In a placement head, this part slides on a vertical rail and carries the motor that turns the nozzle. A crank roller pushes it down 19 mm and a spring pulls it up, 400 units a year.

Datum: middle of the guide block's top; x across, y up, z forward, in mm.

- Block: 20 wide, 28.9 long, four M3 at ±7.5, ±5, threads 3 deep.
- Roller: bears down at y 38, z 1, wandering ±10.5 in x, with 24 N in use at mid-stroke. The crank arm turns behind z -2.
- Motor: 28 square, axis vertical at z 22, flange at y -33, shaft down; pilot 22, four M2.5 on a 23 square.
- Spring post: M3 at (22, -29.5), seat at z -1.5.
- Rotation sensor in front: M2.5 at (-1.9, 4) and (-1.9, 12).
- Flag behind: M2.5 at (-9, -21.8), seat at z 0.
- Fixed buffers at x 14, z -6.7 to -4.8, must catch it 0.5 beyond a 21 travel. Their facing edges are 29 apart, the upper one at y -10.5 with the carriage raised.
- A rail screw behind (0, -18) must stay reachable.
- The nozzle takes 8 N upward.

The motor's axis must stay parallel to the rail, so web and shelf are one piece. I saw a slice of 6061-T6 angle, which already has the L shape, and mill it.

The web is 4.3 mm thick over the block. Two lips 1.5 mm deep straddle the block in a 20.1 mm pocket. The T-shaped head is 28 mm wide, so the roller's contact stays 3.5 mm inside each end. Its back lies 0.5 mm in front of the crank arm.

The shelf is 4 mm thick. Beside the pilot bore only 3 mm remains on each side. Half of the 8 N at the front screws, 11.5 mm away, gives 46 N mm on 16 mm³, about 3 MPa.

An ear on one side carries the spring post. Behind its root a lug 7 mm long runs between the buffers: 29 - 21 - 7 leaves 0.5 mm at each end. The block's screw heads sink 3.1 mm, just under the face. A 4.5 mm hole lets a key through to the rail screw, but only with the motor off: fitted, its back stands 3.7 mm in front of the hole.

The part in FreeCAD (millimetres):

```python
"""Carriage."""

import math

import FreeCAD as App
import Part
from FreeCAD import Vector

CLEAR = {2.5: 2.9, 3: 3.4}
EDGE = 0.3  # chamfer of milled edges and bore mouths
TURN_SIDE, TURN_SQUARE, TURN_PILOT = 28, 23, 22  # NEMA 11
BLOCK_HOLES = [(x, y) for x in (-7.5, 7.5) for y in (-5, 5)]
CARRIAGE_T, LIP = 4.3, 1.5  # web over the block; lips beside it
CARRIAGE_TOP, HEAD_H, WIDE, STEM, NECK_R = 38, 5, 28, 22, 3
SHOULDER, LIP_END, POCKET_TOP, POCKET_W, POCKET_R = -21, -15, 18, 20.1, 3
SHELF_TOP, SHELF_T, SHELF_OUT = -33, 4, 36
SHELF_BOTTOM = SHELF_TOP - SHELF_T
NOZZLE_OUT = SHELF_OUT - TURN_SIDE / 2
EAR_X, EAR_Y, EAR_TOP = 25.5, -26, -11  # ear for the spring post, as thick as web and lip
LUG_X, LUG_L, LUG_H = 17, 7, 6.8  # lug behind the ear's root, which runs between the two buffers
BLOCK_BORE, BLOCK_SINK = 5.8, 3.1  # the heads lie under the face, and the tips short of the end of the block's threads
TURN_SENSOR_AT = (-1.9, 8)
FLAG_HOLES = [(-9, -21.8), (-9, -17.4)]
SPARE_HOLES = [(6.2, 28.7), (6.2, 20.7), (-2.7, 19.5)]  # spare M2.5
RAIL_ACCESS, RAIL_ACCESS_D = (0, -18), 4.5
SPRING_X, SPRING_LOW = 22, -29.5  # the return spring's post, in the ear
SENSOR_PITCH = 8
TURN_SENSOR_HOLES = [(TURN_SENSOR_AT[0], TURN_SENSOR_AT[1] + s * SENSOR_PITCH / 2) for s in (-1, 1)]


def mouth(d, size=EDGE):
    """The chamfer of a hole's mouth, to be taken from a face at z = 0."""
    return Part.makeCone(d / 2, d / 2 + size, size, Vector(0, 0, -size))


def carriage_outline():
    """The carriage from the front: T-shaped head, stem, the shoulder on the left and the ear on the right."""
    w, s, neck = WIDE / 2, STEM / 2, CARRIAGE_TOP - HEAD_H
    k = NECK_R * math.sqrt(0.5)
    foot_points = [(-w, SHOULDER), (-w, SHELF_BOTTOM), (w, SHELF_BOTTOM), (w, SHELF_TOP), (EAR_X, SHELF_TOP), (EAR_X, EAR_Y), (LUG_X, EAR_TOP), (w, EAR_TOP)]
    head_points = [(w, neck), (w, CARRIAGE_TOP), (-w, CARRIAGE_TOP), (-w, neck)]
    foot_edges, head_edges = [
        Part.makePolygon([Vector(x, y, 0) for x, y in points]).Edges
        for points in (foot_points, head_points)]
    stem_edges = []
    for side, foot in ((-1, SHOULDER), (1, EAR_TOP)):
        low = Vector(side * s, foot + NECK_R, 0)
        high = Vector(side * s, neck - NECK_R, 0)
        stem_edges.append([
            Part.Arc(Vector(side * w, foot, 0), Vector(side * (w - k), foot + NECK_R - k, 0), low).toShape(),
            Part.LineSegment(low, high).toShape(),
            Part.Arc(high, Vector(side * (w - k), neck - NECK_R + k, 0), Vector(side * w, neck, 0)).toShape()])
    left, right = stem_edges
    return Part.Face(Part.Wire(foot_edges + right + head_edges + left[::-1]))


outline = carriage_outline().translated(Vector(0, 0, -LIP))
carriage = outline.extrude(Vector(0, 0, LIP + CARRIAGE_T))
carriage = carriage.makeChamfer(EDGE, [
    e for e in carriage.Edges
    if e.CenterOfMass.z > CARRIAGE_T - 0.01 and e.CenterOfMass.y > SHOULDER + 0.1])

# the back is cut down to the block's seat; two lips straddle the block, and the ear keeps its thickness
seat = Part.makeBox(WIDE, LIP_END - SHELF_BOTTOM, LIP, Vector(POCKET_W / 2 - WIDE, SHELF_BOTTOM, -LIP))
pocket = Part.makeBox(POCKET_W, POCKET_TOP - SHOULDER, LIP, Vector(-POCKET_W / 2, SHOULDER, -LIP))
pocket = pocket.makeFillet(POCKET_R, [
    e for e in pocket.Edges
    if abs(e.CenterOfMass.z + LIP / 2) < 0.01 and e.CenterOfMass.y > POCKET_TOP - 0.01])
carriage = carriage.cut(seat.fuse(pocket).removeSplitter())

lug_w = LUG_X - POCKET_W / 2
lug = Part.makeBox(lug_w, LUG_L, LUG_H, Vector(LUG_X - lug_w, EAR_TOP - LUG_L, -LUG_H))
shelf = Part.makeBox(WIDE, SHELF_T, SHELF_OUT, Vector(-WIDE / 2, SHELF_BOTTOM, 0))
carriage = carriage.fuse([lug, shelf]).removeSplitter()

# NEMA 11 pilot and screw square
along = Vector(0, 1, 0)
carriage = carriage.cut(Part.makeCylinder(TURN_PILOT / 2, SHELF_T, Vector(0, SHELF_BOTTOM, NOZZLE_OUT), along))
for x in (-TURN_SQUARE / 2, TURN_SQUARE / 2):
    for z in (-TURN_SQUARE / 2, TURN_SQUARE / 2):
        carriage = carriage.cut(Part.makeCylinder(CLEAR[2.5] / 2, SHELF_T, Vector(x, SHELF_BOTTOM, NOZZLE_OUT + z), along))
at_shelf = App.Placement(Vector(0, SHELF_TOP, NOZZLE_OUT), App.Rotation(Vector(1, 0, 0), -90))
carriage = carriage.cut(mouth(TURN_PILOT).transformed(at_shelf.toMatrix()))

for x, y in BLOCK_HOLES:  # MGN9C pattern
    carriage = carriage.cut(Part.makeCylinder(CLEAR[3] / 2, CARRIAGE_T, Vector(x, y, 0)))
    carriage = carriage.cut(Part.makeCylinder(BLOCK_BORE / 2, BLOCK_SINK, Vector(x, y, CARRIAGE_T - BLOCK_SINK)))

holes = [(SPRING_X, SPRING_LOW, 3)]
holes += [(x, y, 2.5) for x, y in TURN_SENSOR_HOLES + SPARE_HOLES + FLAG_HOLES]
holes.append((*RAIL_ACCESS, RAIL_ACCESS_D))
for x, y, d in holes:
    carriage = carriage.cut(Part.makeCylinder(d / 2, CARRIAGE_T + LIP, Vector(x, y, -LIP)))

result = carriage.removeSplitter()
Part.show(result)
```
